The operator of a sack manipulator steers its gripper by a loop of 22 mm tube with 2 mm walls. Two of these parts, one at each side, hold the loop to the gripper's end plates.

Positions are from the gripper's upright axis:
- the loop's upright legs stand 200 mm out, their axes 11 mm outside the end plates' outer faces;
- each end plate reaches 155 mm out and is 3 mm thick;
- the loop's top is 181 mm above the level of this part.

The operator pulls the top outward with up to 200 N. Hands pass close by, so no sharp or open ends. 400 a year.

A pull of 200 N at 181 mm makes 36 N m, or 18 N m for each stay. The loop's own tube, 22 × 2, sees 31 MPa from that, so the same S235 stock serves here and no second size is kept.

Because the leg's axis lies 11 mm off the plate, a 22 mm tube running straight back from the leg just touches the plate's face. It can be welded along that line without a bracket. The stay ends 160 mm from the leg's axis, so it lies on the plate for 115 mm and spreads the moment over a long weld on thin sheet.

The front end is coped to fit round the leg, in a notching jig. Its points stop 5 mm short of the leg's axis; between tubes of one size they would otherwise run out to feather edges. The back end is cut square, and a push-in plug closes it.

The part in build123d (millimetres):

```python
"""Handle stay; x starts on the axis of the loop's leg, not the gripper's, and runs back along the end plate."""

from build123d import *

HANDLE_D = 22
HANDLE_WALL = 2
COPE_SHORT, STAY_L = 5, 160  # a coped end's points stop short of the other tube's axis
end = STAY_L
posts = [0]

with BuildPart() as tube:
    with BuildSketch(Plane.YZ.offset(COPE_SHORT)):
        Circle(HANDLE_D / 2)
        Circle(HANDLE_D / 2 - HANDLE_WALL, mode=Mode.SUBTRACT)
    extrude(amount=end - COPE_SHORT)
    with Locations(*[(x, 0, 0) for x in posts]):
        Cylinder(HANDLE_D / 2, 2 * HANDLE_D, mode=Mode.SUBTRACT)

result = tube.part
```
